- Job: carries one side of a dozer blade's pivot pin at the front of a tracked robot's hull.
- Datum: where the nose plate's outer face meets the top of the 12.7 mm floor plate.
- Pin: 35 mm, its axis level and across the hull, 50 mm ahead of the datum and 45.3 mm above it.
- The lugs work in pairs, with 54.6 mm between them for the blade's arm; the pin bridges 80 mm over both.
- A keeper plate stops the pin turning. Its two M8 screws sit 46 mm apart, one above the other, 24.1 mm behind the pin's axis.
- A tank's foot begins 175 mm behind the nose face.
- Each lug passes through the 6.35 mm nose plate, in a slot 13.1 mm wide that reaches 90.8 mm above the floor's top.
- Load: up to 40 kN rearward on each lug, when one blade corner takes the whole push.
- Side load: up to 30 kN on one lug, when one of the blade's arms takes a sideways push alone.
- Mud, water and shocks.
- 120 a year.

The push has to reach the floor plate without a bracket that hangs below the hull. I make the eye's radius equal to the pin's height, 45.3 mm. The lower edge then runs flush with the floor's top from the eye rearward, and 140 mm of it lies on the floor for welding, 35 mm short of the tank's foot.

The plate is 25.4 mm S355. At 40 kN the pin presses on the hole with 40 000 / (35 × 25.4) = 45 MPa. Ahead of the hole, above it and below it 27.8 mm of metal remain. Toward each keeper hole, on the side that the pin presses, it is 11.8 mm; the 38 mm between the keeper holes would carry the 40 kN alone at 40 000 / (38 × 25.4) = 41 MPa.

The side load sets the thickness. 30 kN at the pin, 50 mm ahead of the nose plate, bends the lug with 1.5 kN m. A 12.7 mm plate would suit the 80 mm pin and the 13.1 mm slots, but its section modulus is only 90.6 × 12.7² / 6 = 2435 mm³, so the stress would be 616 MPa against a yield of 355 MPa. Twice the thickness gives four times the modulus and 154 MPa, against the 345 MPa at which S355 of 25.4 mm yields.

The 54.6 mm between the lugs stay, and the added metal lies outside them. I therefore ask the pin's designer for a pin that bridges 54.6 + 2 × 25.4 = 105.4 mm instead of 80 mm, and the nose plate's designer for slots 25.8 mm wide instead of 13.1 mm, widened away from the blade's arm. Without both, the lug doesn't fit.

The outline is flat, so it is laser-cut. The pin hole is bored in line with its partners after welding, since heat would shift a finished hole. The two keeper holes are too small to laser-cut through 25.4 mm, so they are drilled. They lie behind the pin, where the lug is at its full height.

The part in FreeCAD (millimetres):

```python
"""Blade lug, drawn flat: x runs rearward, y up, and z across the hull. The datum lies at x = -300, y = FLOOR_Z."""

import FreeCAD as App
import Part
from FreeCAD import Vector

T13, T25 = 12.7, 25.4
BELLY_Z = 260
FLOOR_Z = BELLY_Z + T13
RAM_PIN_D = 35
KEEPER = (25, 70)
KEEPER_SCREWS = 46
KEEPER_DEPTH = 6
BLADE_PIVOT = (-350, 318)


def holes(d, *points):
    return [Part.makeCylinder(d / 2, T25, Vector(x, y, 0)) for x, y in points]


def keeper_holes(d, at):
    """The screw holes of a keeper beside a pin of diameter d; the keeper lies rearward of the pin."""
    x = at[0] + d / 2 - KEEPER_DEPTH + KEEPER[0] / 2 + 0.1
    return holes(8, *[(x, at[1] + way * KEEPER_SCREWS / 2) for way in (-1, 1)])


x, y = BLADE_PIVOT
r = y - FLOOR_Z
top, bottom = Vector(x, y + r, 0), Vector(x, y - r, 0)
outline = Part.Wire([
    Part.Arc(top, Vector(x - r, y, 0), bottom).toShape(),
    *Part.makePolygon([bottom, Vector(-160, y - r, 0), Vector(-160, y + r, 0), top]).Edges,
])
lug = Part.Face(outline).extrude(Vector(0, 0, T25))  # 30 kN sideways at the pin would bend a plate of T13 past its yield
lug = lug.cut(holes(RAM_PIN_D, BLADE_PIVOT) + keeper_holes(RAM_PIN_D, BLADE_PIVOT))

result = lug
Part.show(result)
```
